A carriage rolls up and down in slots cut through two steel walls. Its ball bearings carry the load but give no sideways guidance. This part sits on the axle between carriage and wall and keeps the carriage central.

- Axle: 20 mm diameter.
- From the carriage's side face, the wall's inner face is 22 mm away and the bearing's face 22.5 mm.
- The slot is 47.2 mm wide. The bearing is 47 mm outside, and its inner ring 28.6 mm.
- At the end of travel the part's rim meets a round rubber buffer of 30 mm diameter, 11 mm thick and fixed to the wall. The buffer's centre is then 46 mm from the axle.
- It slides on painted steel in a dusty workshop and must need no grease.
- Four per machine, 800 a year.

Sliding dry on painted steel calls for a plastic. I turn the collar from acetal rod, which runs without grease and doesn't scratch the paint.

The buffer sets the rim: 46 mm less its 15 mm radius leaves 31 mm, so the collar is 62 mm across. That also spans the 47.2 mm slot, with about 6 mm bearing on the wall at each side inside the 1 mm chamfer.

The disc is 21.5 mm thick and stops 0.5 mm short of the wall, enough to run freely. A hub of 28 mm diameter stands 1 mm further out and touches only the bearing's inner ring, so the outer ring can turn. With the hub the collar is 22.5 mm long and fills the space from carriage to bearing. The bore is 20.2 mm, an easy slide over the axle.

The model, in FreeCAD:

```python
"""Guide collar."""

import FreeCAD as App
import Part
from FreeCAD import Vector

LEAD = 0.5
CHEEK_IN = 60
CHEEK_T = 15
ROLLER_W = 14
COLLAR_D, COLLAR_PLAY = 62, 0.5
PIN = 20
END_WASHER_D = 28
ROOT_IN = 30
LINK_T = 8
ROLLER_IN = CHEEK_IN + (CHEEK_T - ROLLER_W) / 2


def lathe_section(*points):
    """Half section of a turned piece, as (radius, height)."""
    corners = [Vector(r, 0, z) for r, z in points]
    return Part.Face(Part.makePolygon(corners + corners[:1]))


inner = ROOT_IN + LINK_T

hole, rim, hub = PIN / 2 + 0.1, COLLAR_D / 2, END_WASHER_D / 2
face, end = CHEEK_IN - COLLAR_PLAY - inner, ROLLER_IN - inner
section = lathe_section((hole + LEAD, 0), (rim - 1, 0), (rim, 1), (rim, face - 1), (rim - 1, face), (hub, face), (hub, end), (hole + LEAD, end), (hole, end - LEAD), (hole, LEAD))

result = section.revolve(Vector(0, 0, 0), Vector(0, 0, 1), 360)
Part.show(result)
```
